A side arm with a reciprocating knife runs under a fence wire and is pushed back by each post. Design the guard that meets the posts before the teeth do and carries the bar's outer end.

Measure outward from the arm's swing axis. With their stroke, the teeth span 28 to 450 mm out and reach 34 mm to either side of the bar's centreline, which lies 67 mm ahead of the axis. The bar's end bolt is 463 mm out and hangs from a separate 4 mm plate, 70 mm wide, which is welded between the guard's legs. At the root there is a flat plate, its top 39 mm above the blades, which begins 16 mm inboard of the axis at the front and 22 mm outboard of it at the rear, and behind the rear side a 32 mm boss on the axis. The blades run 74 mm above ground, and nothing may rise above 160 mm. People lift the arm by its end with 120 N; posts push with up to 70 N. 10 a year, outdoors.

A plain U of round rod surrounds the bar, slides along posts without catching and needs one bend. It is 10 mm S355 rod, bent to a 40 mm centreline radius, so it is 90 mm wide outside against 68 mm over the teeth. That leaves 22 mm to share between front and rear, and I can set it a little forward.

The lift sets the rod. From the end bolt to the root plate's edge is about 478 mm: 120 N makes 57 N·m, and two 10 mm rods have 196 mm³ between them, so 290 MPa if the knife bar helps with nothing. S235 would yield; S355 holds.

The front leg is straight for 532 mm and runs well onto the root plate for its weld. The rear leg is shorter, 477 mm, and ends beside the boss, which it lies against. Resting on the plate, the rod tops out 123 mm above ground. It is powder-coated after welding.

The part in CadQuery (millimetres):

```python
"""Hoop. x runs inboard along the legs, y rearward, z up; the origin lies midway between the legs at the rod's mid-height, 6.2 ahead of the bar's end bolt."""

import math

import cadquery as cq

TIP_X, BAR_Y = -463, -67
HOOP_ROD, HOOP_R, HOOP_NOSE, HOOP_END = 10, 40, -2, 530
HOOP_SKEW = 1.5  # nearly in line with the bar, its front leg meets posts 6 to 17 ahead of the teeth, and its rear leg lies against the boss

SKEW = math.radians(HOOP_SKEW)
HOOP_REAR_END = round(-TIP_X * math.cos(SKEW) - BAR_Y * math.sin(SKEW)) + HOOP_ROD

path = (
    cq.Workplane("XY")
    .moveTo(HOOP_END, -HOOP_R)
    .lineTo(HOOP_NOSE, -HOOP_R)
    .threePointArc((HOOP_NOSE - HOOP_R, 0), (HOOP_NOSE, HOOP_R))
    .lineTo(HOOP_REAR_END, HOOP_R)
    .wire()
)

hoop = (
    cq.Workplane(cq.Plane(origin=(HOOP_END, -HOOP_R, 0), xDir=(0, 0, 1), normal=(-1, 0, 0)))
    .circle(HOOP_ROD / 2)
    .sweep(path)
)

result = hoop
```
